A rotary union passes air and current through a robot's tool flange. Its rotor turns with the tool; its housing must stay still, although seals and brushes drag on it with up to 0.5 N m. You are designing the piece that holds it.

Datum: flange axis, at the flat rear face of the wrist body. That face has two M4 threads, 7 mm deep, 47 mm above the axis and 8 mm to either side of the centre line. The housing is 46 mm across and ends 4 mm behind the face. In its rim, on the centre line, is a groove 6 mm wide, with its floor at 19 mm radius, open to the rear.

The union is fitted and removed from the front, with the stay already in place. It also needs a little freedom, since its rotor sets its position. Lines flex behind the housing, so stay within its length. 1,500 a year.

Only rotation has to be stopped, so a flat tongue in the groove is enough. Being open to the rear, the groove slides over it as the union comes in from the front, and no fastener has to be reached.

The stay is laser-cut from 1.5 mm S235 and lies flat on the wrist's face, so it ends 2.5 mm short of the housing's rear. Its M4 button heads (ISO 7380) are 2.2 mm high, and end 0.3 mm short of it. On 2 mm sheet they would end 0.2 mm behind the housing, on the side where the lines flex. The tongue is 5.8 mm wide, with 0.1 mm on each side. It reaches in to 20 mm radius: 3 mm into the housing, and 1 mm off the groove's floor, so it never pushes the union away from the screws.

0.5 N m at 21.5 mm radius puts 23 N on the tongue. The housing leans sideways on its rotor with as much. Where it begins to widen, about 4 mm further out, the stress is 23 x 4 / (1.5 x 5.8² / 6) = 11 MPa. From there it spreads to 28 mm, enough for the two screws. Zinc plating finishes it.

CAD program (CadQuery, mm):

```python
"""Union stay. The origin is on the flange axis, y points up, and the face at z = 1.5 lies on the wrist."""

import cadquery as cq

CLEAR = {3: 3.4, 4: 4.5, 5: 5.5, 6: 6.6, 8: 9, 10: 11, 16: 18}

STAY_SCREWS = [(-8, 47), (8, 47)]
UNION_GROOVE_W = 6
UNION_GROOVE_Z = 19
STAY_TONGUE_HALF = UNION_GROOVE_W / 2 - 0.1
# x, y and corner radius, up the right-hand side
STAY_SIDE = [(STAY_TONGUE_HALF, UNION_GROOVE_Z + 1, 0.5), (STAY_TONGUE_HALF, 26, 3), (6, 34, 4), (14, 40, 3), (14, 53, 4)]
STAY_T = 1.5  # so thin that the screws' heads end within the housing's length

right = [(u, v) for u, v, _ in STAY_SIDE]
left = [(-u, v) for u, v in reversed(right)]
stay = cq.Workplane("XY").polyline(right + left).close().extrude(STAY_T)

# each radius rounds a corner and its mirror image
for u, v, r in STAY_SIDE:
    corners = cq.selectors.BoxSelector((-u - 0.1, v - 0.1, 0), (u + 0.1, v + 0.1, STAY_T))
    stay = stay.edges("|Z").edges(corners).fillet(r)

result = (
    stay.faces(">Z")
    .workplane(origin=(0, 0, STAY_T))
    .pushPoints(STAY_SCREWS)
    .hole(CLEAR[4])
)
```
